This part turns the motion of a regulator's knob into spring force, and so sets the gas pressure.

- Datum: the floor of a dimple in the spring's button, 6 mm wide and 5 mm deep, with the spring barely loaded.
- The bonnet's spring room ends 9.5 mm above. From there an M10 × 1 thread runs to the bonnet's top, at 18.85 mm.
- The knob's threaded insert starts 26.85 mm above; the lock nut on it ends at 41.85 mm.
- Travel is 8 mm down, against up to 1,070 N, and 1.5 mm up. There the part must stop and not come out.
- Thread slope and friction act like a 1.2 mm lever. A careless hand gives 5 N m.
- It must be held still from the top while the knob is locked.
- Air, −10 to 71 °C.
- 1,200 a year; the part goes in from the spring's side.

The screw bears the spring's whole force and a hard hand at its stop, so it is turned from 42CrMo4 and zinc plated against rust.

The 5.9 mm tip is 5.5 mm long in a 5 mm dimple. It therefore pushes on the dimple's floor, with the collar 0.5 mm clear of the button.

The 13 mm collar, 2.5 mm thick, can't pass the M10 thread. It meets the spring room's roof after 1.5 mm of backing off. At 5 N m the screw pulls there with 5,000 / 1.2 = 4.2 kN. The weakest section is the 8.5 mm relief behind the collar, at 4,200 / 57 = 74 MPa, with 41 MPa of twist if the whole torque reaches it. The 2 mm relief lets the thread be cut to its end.

The screw is 42.85 mm long and stands 1 mm out of the lock nut. A slot 1.5 mm wide and 2 mm deep takes a screwdriver while the nut is tightened.

The part in CadQuery (millimetres):

```python
"""Adjusting screw."""

import cadquery as cq

DIAPHRAGM_Z = 25
DIAPHRAGM_THICK = 0.15
PLATE_THICK = 4
BUTTON_THICK = 3.5
DIMPLE = 6
DIMPLE_DEEP = 5
TOWER_TOP = 91
SCREW, FINE, COLLAR, COLLAR_THICK, SCREW_RELIEF, TRAVEL = 10, 1, 13, 2.5, 2, 8  # M10 x 1; full travel gives 110% of the outlet rating
SLOT, SLOT_DEEP = 1.5, 2  # a screwdriver holds the screw while the knob is set and locked
RANGE_SPRING = dict(wire=5, outer=29, active_coils=3.5, free_length=44.6, fitted_length=44.5)  # 132 N/mm
BONNET_Z = DIAPHRAGM_Z + DIAPHRAGM_THICK
SPRING_Z = BONNET_Z + PLATE_THICK
BUTTON_Z = SPRING_Z + RANGE_SPRING["fitted_length"]
SCREW_Z = BUTTON_Z + BUTTON_THICK - DIMPLE_DEEP
SCREW_TIP = DIMPLE_DEEP + 0.5
INSERT_Z = TOWER_TOP + TRAVEL
INSERT_LONG = 10
LOCK_THICK = 5
OVER_INSERT = INSERT_LONG + LOCK_THICK + 1
SCREW_LONG = INSERT_Z + OVER_INSERT - SCREW_Z

collar_top = SCREW_TIP + COLLAR_THICK
screw = (
    cq.Workplane("XY")
    .circle((DIMPLE - 0.1) / 2).extrude(SCREW_TIP)
    .faces(">Z").workplane()
    .circle(COLLAR / 2).extrude(COLLAR_THICK)  # stops the screw from coming out
    .faces(">Z").workplane()
    .circle((SCREW - 1.5 * FINE) / 2).extrude(SCREW_RELIEF)
    .faces(">Z").workplane()
    .circle(SCREW / 2).extrude(SCREW_LONG - collar_top - SCREW_RELIEF)
    .faces("<Z or >Z").edges().chamfer(0.6)
    .faces(">Z").workplane()
    .rect(2 * SCREW, SLOT).cutBlind(-SLOT_DEEP)
)

result = screw
```
